Eighteen of these close the slots of each servo motor's stator, 144,000 a year. They keep the wires from bulging into the bore, where the rotor turns, and insulate them from the tooth tips. The drive is a 400 V one.

Measure from the motor's axis, along the middle of a slot. The slot's mouth is 2 mm wide. Behind the tooth tips, at 25.2 mm, the slot is 4.2 mm wide, and each flank leans outward by 10°. A 0.25 mm insulating liner covers the flanks from 25.5 mm outward. It stands 3 mm out of the 72 mm stack at both ends.

Wires of 0.65 mm press on the part from behind, and all is soaked in resin baked at 150 °C. The motor trips when its winding reaches 145 °C. Take as little room from the copper as you can.

A flat strip would leave a path for wires at its edges, where the liner ends. A channel closes it: its web lies on the tooth tips and its legs run inside the liner, overlapping it by about 3 mm.

The wall is only 0.35 mm, to leave the slot to the copper. The web is 3.7 mm wide over its outer faces. Between the rounded corners about 2.4 mm of it is flat, which still bridges the 2 mm mouth. The legs reach 29 mm from the axis and follow the 10° flanks, so wire pressure pushes them against the liner.

One section along the whole length means a PET profile, cut to 78 mm. It ends flush with the liner, 3 mm outside the stack, which lengthens the path from wire to steel.

PET is usually good for about 130 °C in long service. Short rises to 145 °C are acceptable, but a winding that stays above 130 needs a hotter grade, so this must be tested.

The model, in build123d:

```python
"""Slot wedge."""

import math
from functools import cache
from build123d import *

SHEET, SHEETS = 0.5, 144
STACK_L = SHEET * SHEETS
SLOTS = 18
SLOT_PITCH = 360 / SLOTS
TOOTH_W = 4.6
SLOT_TOP = 25.2
FILM, FILM_OVER = 0.25, 3  # the slot liner's thickness, and how far liner and wedge stand out of the stack at each end
WEDGE_T, WEDGE_BEND, WEDGE_LEG = 0.35, 0.4, 3.8  # a channel, whose legs lap those of the liner by 3


def slot_flank(y, inset=0):
    """A point on the flank of the slot about +y, between parallel teeth; inset draws it so far inside."""
    half = math.radians(SLOT_PITCH / 2)
    return y * math.tan(half) - (TOOTH_W / 2 + inset) / math.cos(half), y


def wedge_section(inset):
    """What the wedge's outer face encloses, or a face so far inside it."""
    base, tip = slot_flank(SLOT_TOP + inset, FILM + inset), slot_flank(SLOT_TOP + WEDGE_LEG, FILM + inset)
    with BuildSketch() as section:
        Polygon((-base[0], base[1]), base, tip, (-tip[0], tip[1]), align=None)
        fillet(section.vertices().group_by(Axis.Y)[0], WEDGE_BEND + WEDGE_T - inset)
    return section.sketch


@cache
def make_slot_wedge():
    """A channel that bears on the tooth tips, its legs inside the liner's."""
    with BuildPart() as wedge:
        with BuildSketch(Plane.XY.offset(-FILM_OVER)):
            add(wedge_section(0))
            add(wedge_section(WEDGE_T), mode=Mode.SUBTRACT)
        extrude(amount=STACK_L + 2 * FILM_OVER)
    return wedge.part


result = make_slot_wedge()
```
